A C-mount camera stands upright on the side port of a microscope. This part links the two and sets the camera's height.

Port (datum: its top face)
- Bore of 35 mm, 23 mm deep; the top face is 54.8 mm across.
- One M4 set screw with a 90° cone point comes in 4.5 mm below the top face. Its point stops 16 mm from the axis. Tightening it must pull this part down; loosening it must let the camera turn.

Camera
- Its flange must rest 54.5 mm above the datum.
- C-mount thread, 25.4 mm x 0.794 mm, male on this part and at most 4 mm long.
- The camera weighs 365 g, with its centre of mass about 40 mm above its flange. The microscope may be laid on its side.

General
- Keep at least 18 mm clear for the light.
- It is handled, and wiped with 70% ethanol.
- 2,000 pieces a year.

Two faces must be parallel and 54.5 mm apart: the one on the port and the one under the camera. Everything is round, so I turn the part from 6061 bar and plate it.

The spigot is 34.95 mm in diameter and 18 mm long, in a bore 23 mm deep, so the 52 mm flange always seats first. A groove with a 31 mm neck starts 2 mm below the flange. Its lower flank slopes at 45° and matches the screw's cone, which therefore pulls the adapter down. The lands above and below the groove keep it upright, and the groove runs all round, so the camera can be turned to any angle.

At the top, the C-mount thread with its relief is 4 mm long. The relief lets the camera screw fully down onto its face. This is the weakest section, 24.2 mm outside and 20 mm inside. With the microscope on its side it sees 3.6 N x 40 mm / 740 mm³ = 0.2 MPa.

The part in CadQuery (millimetres):

```python
"""Camera adapter."""

import cadquery as cq

ADAPTER_H = 54.5
PORT_BORE = 35
C_MOUNT = 25.4
ADAPTER_NECK = 31

spigot, top = PORT_BORE - 0.05, ADAPTER_H

# closed outline of (diameter, height)
profile = [
    (20, -18), (spigot - 1, -18), (spigot, -17), (spigot, -4 - (spigot - ADAPTER_NECK) / 2), (ADAPTER_NECK, -4), (ADAPTER_NECK, -2), (spigot, -2),  # ring dovetail
    (spigot, 0), (52, 0), (52, 7.5), (50, 8.5), (41, 8.5), (41, 49), (40, 49.5), (33, 49.5), (33, top),
    (24.2, top), (24.2, top + 1.3), (C_MOUNT, top + 1.3), (C_MOUNT, top + 3.6), (24.6, top + 4), (20, top + 4),  # C-mount, 1 inch x 32
]

result = (
    cq.Workplane("XZ")
    .polyline([(d / 2, z) for d, z in profile])
    .close()
    .revolve(360, (0, 0, 0), (0, 1, 0))
)
```
